Body of a rotary stage, 200 a year. Datum: centre of its foot; +x faces the connector box, +y the rear.
- Below: a 146 mm square plate, M5 screws on a 94 mm square, dowel at (-60, -22); its M6 bolts on a 125 mm square need a key from above.
- Inside, from below: stator, 109.9 mm across, 39 mm high.
- Inside, from above: bearing sleeve, 109.9 mm, hanging from height 99 to 59.5; flange 139 mm; eight M4 on a 125 mm circle from 22.5 degrees, dowel at (-62.5, 0). Its O-rings, unsqueezed, measure 110.7 mm. Air, at the rear: 5.5 bar in by an M5 fitting at height 73, out at 82.5. The motor room's air leaves in front at height 36, through a notch in the stator's rim.
- +x side: leads up to height 9; encoder head on its bracket, 35 mm wide, through the wall at heights 21.7 to 41.2; the bracket's leg hangs outside, down to height 9.7, its M3 at y = ±5.5, pins at ±12, height 15. Connector box: M3 at y = ±24, height 39.5. Earth lug: M3 at y = -23.5, height 29.
- Accessories: 10 mm T-slots 76 mm apart on each side; M5 on 50 x 60 mm in front, centred at height 53, and on a 104 mm square on top.

Eight upright T-slots and four open corners run the full height, so the section suits an extrusion. Two hundred lengths of 99 mm are 20 m a year; cutting from solid would mean undercutting every slot. Each length of 6061 is sawn, faced, bored to 110 mm and drilled.

The corner scallops leave the M6 bolts open from above. Behind the slots more than 14 mm of wall remains, so 5.5 bar gives about 0.55 x 55 / 14 = 2 MPa of hoop stress. At both rear air ports the bore opens to 110.8 mm, wider than the O-rings, so no hole edge can nick them.

Two windows open the +x side, one for the leads and one of 37 x 22 mm for the encoder head. The 12 mm land between them takes the bracket's screws and pins. The front and top holes are tapped for steel thread inserts, because users will bolt and unbolt there.

CAD program (FreeCAD, mm):

```python
"""Housing, built up from the centre of its foot.

Heights among the constants count from the underside of the plate below, BASE_T lower;
SLEEVE_MID and ROWS count from the sleeve's lower face.
"""

import math

import FreeCAD as App
import Part
from FreeCAD import Vector


def polar(radius, angle):
    return radius * math.cos(math.radians(angle)), radius * math.sin(math.radians(angle))


def bolt_circle(diameter, count, start=0):
    return [polar(diameter / 2, start + 360 * k / count) for k in range(count)]


def grid(width, height, x=0, y=0):
    return [(x + i * width / 2, y + j * height / 2) for i, j in ((1, 1), (-1, 1), (-1, -1), (1, -1))]


def oblong(width, height, radius, x=0, y=0):
    """Corners (x, y, radius) of a rounded rectangle, anticlockwise."""
    return [(*corner, radius) for corner in grid(width, height, x, y)]


PITCH = {3: 0.5, 4: 0.7, 5: 0.8, 6: 0.8}
RUN_OUT = 2  # pitches drilled past a blind thread
DOWEL_TIGHT_D, DOWEL_SEAT = 2.98, 4.5  # the reamed hole
DOWEL_SLIP_D, DOWEL_ROOM = 3.2, 4.5  # the drilled hole: a dowel only clocks what a pilot centres
EDGE = 0.5  # edge break and lead-in
LEAD_IN = 1  # where the sleeve and the carrier enter the housing
WIDTH = 146
HALF = WIDTH / 2
BASE_T = 13
BASE_SCREWS = grid(94, 94)
BASE_SCREW_THREAD = 11
BASE_DOWEL = (-60, -22)
HOUSING_TOP = 112
HOUSING_H = HOUSING_TOP - BASE_T
BORE = 110
SCALLOP_AT, SCALLOP_R, PROFILE_R = 50, 20, 1
SLOT_AT, SLOT_W, SLOT_INNER_W, SLOT_LIP, SLOT_DEPTH = 38, 10, 16, 4, 10
FRONT_INSERTS = grid(50, 60, 0, 66)  # x, height
TOP_INSERTS = grid(104, 104)
INSERT_D = 6
INSERT_THREAD = 9.5
EXHAUST_D, EXHAUST_Z = 4, 49
LEAD_WINDOW_W, LEAD_WINDOW_TOP, WINDOW_R = 40, 22, 3.5  # behind the box, for the stator's leads
HEAD_WINDOW_W, HEAD_WINDOW_H, HEAD_WINDOW_Z = 37, 22, 45  # behind the box, for the readhead
EARTH_AT, EARTH_THREAD = (-23.5, 42), 6.5  # y, height
PORT_THREAD, PORT_SPOT_D, PORT_SPOT = 7, 10, 0.5  # the M5 port and its spot face
UNDERCUT, UNDERCUT_W = 0.4, 4.6  # in the housing's bore, so that no port's edge nicks an O-ring on its way in
SLEEVE_L = 46
NECK_T = 6
RELIEF = 0.5
SLEEVE_SEAT = SLEEVE_L - RELIEF - NECK_T
SLEEVE_Z = HOUSING_TOP - SLEEVE_SEAT
SLEEVE_MID = SLEEVE_L / 2
ROWS = [SLEEVE_MID - 9.5, SLEEVE_MID + 9.5]  # journal orifices
GALLERY_Z, VENT_Z = SLEEVE_Z + ROWS[0], SLEEVE_Z + SLEEVE_MID
SLEEVE_SCREWS = bolt_circle(125, 8, 22.5)
SLEEVE_SCREW_THREAD = 10
SLEEVE_DOWEL = polar(62.5, 180)
BRACKET_THREAD = 8
BRACKET_SCREW_Z = 28
BRACKET_SCREWS, GUIDES = [[(-y, BRACKET_SCREW_Z), (y, BRACKET_SCREW_Z)] for y in (5.5, 12)]  # y, height
GUIDE_SEAT = 5
BOX_HIGH_SCREWS = [(-24, 52.5), (24, 52.5)]
BOX_SCREW_THREAD = 6.5


# Each place for a hole is a point on a face and the direction into the material

def top(points, z):
    return [(Vector(x, y, z), Vector(0, 0, -1)) for x, y in points]


def under(points, z):
    return [(Vector(x, y, z), Vector(0, 0, 1)) for x, y in points]


def right(points, z=0):
    """Points (y, height) on a face that looks to +x, of a piece whose origin is at height z."""
    return [(Vector(HALF, y, height - z), Vector(-1, 0, 0)) for y, height in points]


def front(points, z=0):
    return [(Vector(x, -HALF, height - z), Vector(0, 1, 0)) for x, height in points]


def rear(points, z=0):
    return [(Vector(x, HALF, height - z), Vector(0, -1, 0)) for x, height in points]


def tap_drill(size):
    return round(size - PITCH[size], 1)


def drill(part, places, d, depth):
    return part.cut([Part.makeCylinder(d / 2, depth, point, inward) for point, inward in places])


def tap(part, places, size, depth):
    part = drill(part, places, size, depth)
    return drill(part, places, tap_drill(size), depth + RUN_OUT * PITCH[size])


def rounded(corners):
    """A face in XY from square corners (x, y, radius)."""
    plain = [Vector(x, y, 0) for x, y, _ in corners]
    arcs = []
    for k, (_, _, radius) in enumerate(corners):
        corner = plain[k]
        back = (plain[k - 1] - corner).normalize()
        ahead = (plain[(k + 1) % len(plain)] - corner).normalize()
        middle = corner + (back + ahead) * (radius * (1 - math.sqrt(0.5)))
        arcs.append((corner + back * radius, middle, corner + ahead * radius))
    edges = []
    for k, arc in enumerate(arcs):
        edges.append(Part.LineSegment(arcs[k - 1][2], arc[0]).toShape())
        edges.append(Part.Arc(*arc).toShape())
    return Part.Face(Part.Wire(edges))


def half_section(corners):
    """The face that a turned piece is revolved from, from corners (diameter, z)."""
    points = [Vector(d / 2, 0, z) for d, z in corners]
    return Part.Face(Part.makePolygon(points + points[:1]))


def break_rims(part, size):
    return part.makeChamfer(size, [e for e in part.Edges if e.BoundBox.ZLength < 0.01])


def housing_outline():
    """The extrusion, anticlockwise: each side has two T-slots and ends in a scallop."""
    side = [(HALF, -SCALLOP_AT, PROFILE_R)]
    for centre in (-SLOT_AT, SLOT_AT):
        flank = [(HALF, SLOT_W / 2), (HALF - SLOT_LIP, SLOT_W / 2), (HALF - SLOT_LIP, SLOT_INNER_W / 2), (HALF - SLOT_DEPTH, SLOT_INNER_W / 2)]
        side += [(x, centre - y, PROFILE_R) for x, y in flank] + [(x, centre + y, PROFILE_R) for x, y in flank[::-1]]
    side += [(HALF, SCALLOP_AT, PROFILE_R), (SCALLOP_AT, SCALLOP_AT, SCALLOP_R)]
    return [(c * x - s * y, s * x + c * y, r) for c, s in ((1, 0), (0, 1), (-1, 0), (0, -1)) for x, y, r in side]


UNDERCUTS = [(BORE + 2 * depth, z - BASE_T + way * (UNDERCUT_W / 2 + ramp)) for z in (GALLERY_Z, VENT_Z)
             for depth, way, ramp in ((0, -1, LEAD_IN), (UNDERCUT, -1, 0), (UNDERCUT, 1, 0), (0, 1, LEAD_IN))]
HOUSING_BORE = [(BORE + 2 * EDGE, 0), (BORE, LEAD_IN), *UNDERCUTS, (BORE, HOUSING_H - LEAD_IN), (BORE + 2 * EDGE, HOUSING_H)]
LEAD_WINDOW = oblong(LEAD_WINDOW_W, 2 * (LEAD_WINDOW_TOP - BASE_T), WINDOW_R)
HEAD_WINDOW = oblong(HEAD_WINDOW_W, HEAD_WINDOW_H, WINDOW_R, 0, HEAD_WINDOW_Z - BASE_T)
WINDOW_DEPTH = HALF - BORE / 2 + 4

housing = rounded(housing_outline()).extrude(Vector(0, 0, HOUSING_H))
housing = break_rims(housing, EDGE)
bore = half_section([(0, 0), *HOUSING_BORE, (0, HOUSING_H)])
housing = housing.cut(bore.revolve(Vector(0, 0, 0), Vector(0, 0, 1), 360))
for window in (LEAD_WINDOW, HEAD_WINDOW):
    face = rounded(window)
    # x to y, y to z
    face.Placement = App.Placement(Vector(HALF, 0, 0), App.Rotation(Vector(1, 1, 1), 120))
    housing = housing.cut(face.extrude(Vector(-WINDOW_DEPTH, 0, 0)))
housing = tap(housing, top(SLEEVE_SCREWS, HOUSING_H), 4, SLEEVE_SCREW_THREAD)
housing = drill(housing, top([SLEEVE_DOWEL], HOUSING_H), DOWEL_TIGHT_D, DOWEL_SEAT)
housing = tap(housing, top(TOP_INSERTS, HOUSING_H) + front(FRONT_INSERTS, BASE_T), INSERT_D, INSERT_THREAD)
housing = tap(housing, under(BASE_SCREWS, 0), 5, BASE_SCREW_THREAD)
housing = drill(housing, under([BASE_DOWEL], 0), DOWEL_SLIP_D, DOWEL_ROOM)
housing = tap(housing, right(BOX_HIGH_SCREWS, BASE_T), 3, BOX_SCREW_THREAD)
housing = tap(housing, right([EARTH_AT], BASE_T), 3, EARTH_THREAD)
housing = tap(housing, right(BRACKET_SCREWS, BASE_T), 3, BRACKET_THREAD)
housing = drill(housing, right(GUIDES, BASE_T), DOWEL_TIGHT_D, GUIDE_SEAT)
# Supply port in the rear face, straight into the lower gallery
port = rear([(0, GALLERY_Z)], BASE_T)
housing = drill(housing, port, PORT_SPOT_D, PORT_SPOT)
housing = drill(housing, port, 5, PORT_SPOT + PORT_THREAD)
housing = drill(housing, port, tap_drill(5), WINDOW_DEPTH)
# Exhausts: the motor room's to the front
housing = drill(housing, front([(0, EXHAUST_Z)], BASE_T) + rear([(0, VENT_Z)], BASE_T), EXHAUST_D, WINDOW_DEPTH)

result = housing.removeSplitter()
Part.show(result)
```
